- Holds two microplates and swings out 90° in a centrifuge. Datum: midway between its pins, x along them, z up.
- Pins: 12 mm, fixed, ends at x = ±74.5, full diameter from |x| = 74.8 to 81.1, arms at ±82. The bucket drops on from above.
- Nest: 128.3–128.6 × 86.1–86.4 mm. Stack 30 mm, on a 0.8 mm tray. Tray handles reach |x| = 65.5, 50 mm wide; side tabs reach |y| = 44.35 at |x| = 31 to 59.
- Lid: gasket seals on a plane at z = 8.5, along |x| = 68.6 and |y| = 46.3, but |y| = 44.3 where |x| < 17.5. Lid rim ends at |x| = 70.9.
- Latch: pivot at (0, 20.5). Hooks turn at |y| = 46.8 to 50.5, catching faces 14.5 mm from the pivot, tips 18.3 mm. A notch above each catching face, up to 10 mm from the pivot, leaves |y| < 48.8 free for a ledge. They must draw the lid down 0.8 mm.
- Inboard limit: |y| = 51.2. Lower down the hub flares out, to |y| = 51 at z = −30.5 and 46.9 at z = −37 as the bucket hangs; the bucket must clear it in the swing too.
- Load: 16.5 kN shared by the two pins, 50,000 runs. Greased pins; must swing within 5° of level.
- Autoclaved; 3,000 a year.

Fatigue at 8.3 kN a pin rules out a porous casting, so I mill the bucket from 7075-T6 plate and anodise it.

Each end has a lug with a pocket 12.1 mm wide, open downward through a funnel. At speed the pin bears on the closed top, where a crown leaves 7.4 mm of metal. Bearing pressure is 8,300 / (12 × 6.3) = 110 MPa. The corners peak higher, so a spin test is due. The pocket ends 0.15 mm from the pin, which centres the bucket, and a ring groove there holds grease.

The floor is 7.5 mm thick, because the swing nears level only if the mass lies low.

The nest is 128.4 × 86.2 mm, with bays for the tray's handles and tabs and a coved floor for wiping. In each long wall a groove of 19 mm radius takes the hook. Its ledge is an arc of 10 mm radius centred 4.5 mm below the pivot, so turning the hook draws the lid down.

CAD program (CadQuery, mm):

```python
"""Bucket."""

from math import radians, tan
import cadquery as cq

ARM_X = 82
PIN_D = 12
PIN_L = 7.5
DECK_Z, BAND_Z, FLOOR_Z = 8.5, 0.5, -29.5
BOTTOM_Z, BILGE = -37, 9  # a thick floor keeps the mass low, so that on greased pins it swings to within 5 degrees of level
BAND_X, BAND_Y, CORNER_X, CORNER_Y = 81.3, 50.5, 64, 30.5
WALL_X, WALL_Y = 69, 49.5
LUG_Y, LUG_R, LUG_ANGLE, LUG_FOOT_Z = 20, 6.5, 30, -31
CROWN_X, CROWN_Y, CROWN_Z, CROWN_R, CROWN_LEAD = 71.2, 13.5, 13.5, 2, 4
POCKET_W, POCKET_X, FUNNEL_Z, FUNNEL_Y = PIN_D + 0.1, ARM_X - PIN_L - 0.15, -8, 14  # the pins' ends centre the bucket
GREASE_W, GREASE_R = 4, 1.5  # a ring groove holds grease and rounds the pocket's loaded corner
NEST_L, NEST_W, NEST_LEAD = 128.4, 86.2, 0.5  # SBS nest
FLOOR_R, NEST_R = 1.5, 0.5  # the floor is coved for wiping, less where the walls guide the plate
RELIEF_R, RELIEF_OUT = 4.2, 0.8
BAY_L, BAY_W = 131.6, 60  # for the tray's handles
SIDE_BAY_L, SIDE_BAY_W, SIDE_BAY_Y = 40, 9, 44.6  # for the tray's side tabs; they run on past the nest's corners and relieve them
PIVOT_Z, SWEEP_R, HOOK_R, LEDGE_R = 20.5, 19, 14.5, 10
LEDGE_Y, GROOVE_Y, LEDGE_LEAD = 48.4, 46.2, 0.5
LEDGE_Z = PIVOT_Z - HOOK_R + LEDGE_R  # below the pivot, so that the ledge draws the hook down
LUG_Z = LUG_FOOT_Z + (BAND_X - WALL_X) / tan(radians(LUG_ANGLE))


def all_round(quarter):
    """The points of a quarter (x, y > 0, anticlockwise) and of its three mirror images."""
    half = quarter + [(-x, y) for x, y in reversed(quarter)]
    return half + [(-x, -y) for x, y in half]


def near(a, b):
    """Whether a is at +-b."""
    return abs(abs(a) - b) < 0.01


def corner_x(y):
    """Where the slanted corner of the bucket crosses y."""
    return CORNER_X + (BAND_Y - y) * (BAND_X - CORNER_X) / (BAND_Y - CORNER_Y)


def band(height):
    return (
        cq.Workplane("XY", origin=(0, 0, BOTTOM_Z))
        .polyline(all_round([(BAND_X, CORNER_Y), (CORNER_X, BAND_Y)])).close()
        .extrude(height)
    )


def tub(height):
    wall_end = BAND_Y - (WALL_X - CORNER_X) * (BAND_Y - CORNER_Y) / (BAND_X - CORNER_X)
    return (
        cq.Workplane("XY", origin=(0, 0, BOTTOM_Z))
        .polyline(all_round([(BAND_X, LUG_Y), (WALL_X, LUG_Y), (WALL_X, wall_end), (corner_x(WALL_Y), WALL_Y)])).close()
        .extrude(height)
        .edges("|Z").filter(lambda e: near(e.Center().x, WALL_X) and near(e.Center().y, LUG_Y))
        .fillet(LUG_R)
    )


def rounded_block(length, width, height):
    """A block that stands on the nest's floor, with rounded upright edges."""
    return (
        cq.Workplane("XY", origin=(0, 0, FLOOR_Z))
        .rect(length, width).extrude(height)
        .edges("|Z").fillet(RELIEF_R)
    )


def nest(height):
    body = rounded_block(NEST_L, NEST_W, height).union(rounded_block(BAY_L, BAY_W, height))
    side_bay = rounded_block(SIDE_BAY_L, SIDE_BAY_W, height)
    x = NEST_L / 2 + RELIEF_OUT - SIDE_BAY_L / 2
    y = SIDE_BAY_Y - SIDE_BAY_W / 2
    for place in all_round([(x, y)]):
        body = body.union(side_bay.translate((*place, 0)))
    return (
        body.edges("|Z").filter(lambda e: near(e.Center().x, NEST_L / 2) or near(e.Center().y, NEST_W / 2))
        .fillet(2 * FLOOR_R)
        .faces("<Z").edges().fillet(FLOOR_R)
    )


def seat():
    """The tray's seat on the floor, just clear of the walls that guide the plate."""
    return rounded_block(NEST_L - 0.1, NEST_W - 0.1, 2 * FLOOR_R).faces("<Z").edges().fillet(NEST_R)


def pocket():
    """The pocket that hangs on a pin, open downward through a funnel."""
    return (
        cq.Workplane("YZ", origin=(POCKET_X, 0, 0))
        .moveTo(POCKET_W / 2, 0)
        .threePointArc((0, POCKET_W / 2), (-POCKET_W / 2, 0))
        .lineTo(-POCKET_W / 2, FUNNEL_Z)
        .lineTo(-FUNNEL_Y, LUG_FOOT_Z)
        .lineTo(FUNNEL_Y, LUG_FOOT_Z)
        .lineTo(POCKET_W / 2, FUNNEL_Z)
        .close()
        .extrude(BAND_X - POCKET_X)
    )


lean = tan(radians(LUG_ANGLE))
along_x = cq.Workplane("YZ", origin=(-BAND_X, 0, 0))
along_y = cq.Workplane("XZ", origin=(0, BAND_Y, 0))

# tub, coved into the band above it
bucket = (
    tub(BAND_Z - BOTTOM_Z)
    .union(
        cq.Workplane("XY", origin=(0, 0, BAND_Z))
        .box(3 * BAND_X, 3 * BAND_Y, DECK_Z - BAND_Z, centered=(True, True, False))
    )
    .edges(cq.selectors.BoxSelector((-BAND_X - 1, -BAND_Y - 1, BAND_Z - 0.1), (BAND_X + 1, BAND_Y + 1, BAND_Z + 0.1)))
    .fillet(CROWN_R)
    .intersect(band(DECK_Z - BOTTOM_Z))
)

# a tapering lug at each end, and bevelled bilges that clear the hub
lug_taper = (
    along_y
    .polyline([(WALL_X, BOTTOM_Z), (BAND_X, BOTTOM_Z), (BAND_X, LUG_Z), (WALL_X, LUG_FOOT_Z)]).close()
    .extrude(2 * BAND_Y)
)
bilge = (
    along_x
    .polyline([(WALL_Y - BILGE, BOTTOM_Z), (WALL_Y, BOTTOM_Z), (WALL_Y, BOTTOM_Z + BILGE)]).close()
    .extrude(2 * BAND_X)
)
bucket = bucket.cut(lug_taper).cut(lug_taper.mirror("YZ")).cut(bilge).cut(bilge.mirror("XZ"))

# crowns over the pins; their inner faces lead the lid in
side = [(CROWN_Y + 2 * CROWN_R, BAND_Z), (CROWN_Y + 2 * CROWN_R, DECK_Z), (CROWN_Y, DECK_Z), (CROWN_Y, CROWN_Z)]
crown = (
    along_x
    .polyline(side + [(-y, z) for y, z in reversed(side)]).close()
    .extrude(2 * BAND_X)
    .edges("|X").filter(lambda e: near(e.Center().y, CROWN_Y))
    .fillet(CROWN_R)
)
side = [(CROWN_X, DECK_Z), (CROWN_X, CROWN_Z - CROWN_LEAD), (CROWN_X + CROWN_LEAD * lean, CROWN_Z)]
lid_space = (
    along_y
    .polyline(side + [(-x, z) for x, z in reversed(side)]).close()
    .extrude(2 * BAND_Y)
)
bucket = bucket.union(crown).cut(lid_space)

# nest for the plates
bucket = (
    bucket.cut(nest(DECK_Z - FLOOR_Z))
    .edges(cq.selectors.BoxSelector((-WALL_X, -WALL_Y, DECK_Z - 0.1), (WALL_X, WALL_Y, DECK_Z + 0.1)))
    .chamfer(NEST_LEAD)
    .cut(seat())
)

# pocket for the pin
grease_groove = (
    cq.Workplane("XY")
    .placeSketch(
        cq.Sketch()
        .push([(POCKET_X - GREASE_R + GREASE_W / 2, (POCKET_W - GREASE_W) / 2)])
        .rect(GREASE_W, GREASE_W)
        .reset()
        .vertices()
        .fillet(GREASE_R)
    )
    .revolve(360, (0, 0, 0), (1, 0, 0))
)
for tool in (pocket(), grease_groove):
    bucket = bucket.cut(tool).cut(tool.mirror("YZ"))

# groove for the hook, under its ledge
hook_sweep = (
    cq.Workplane("XZ", origin=(0, -LEDGE_Y, 0))
    .moveTo(0, PIVOT_Z).circle(SWEEP_R)
    .extrude(BAND_Y - LEDGE_Y)
)
hook_groove = (
    cq.Workplane("XZ", origin=(0, -GROOVE_Y, 0))
    .moveTo(0, PIVOT_Z).circle(SWEEP_R)
    .moveTo(0, LEDGE_Z).circle(LEDGE_R)
    .extrude(LEDGE_Y - GROOVE_Y)
)
for tool in (hook_sweep, hook_groove):
    bucket = bucket.cut(tool).cut(tool.mirror("XZ"))
bucket = (
    bucket.edges("|X").filter(lambda e: near(e.Center().y, LEDGE_Y) and near(e.Center().z, DECK_Z) and e.Center().z > 0)
    .chamfer(LEDGE_LEAD)
)

result = bucket
```
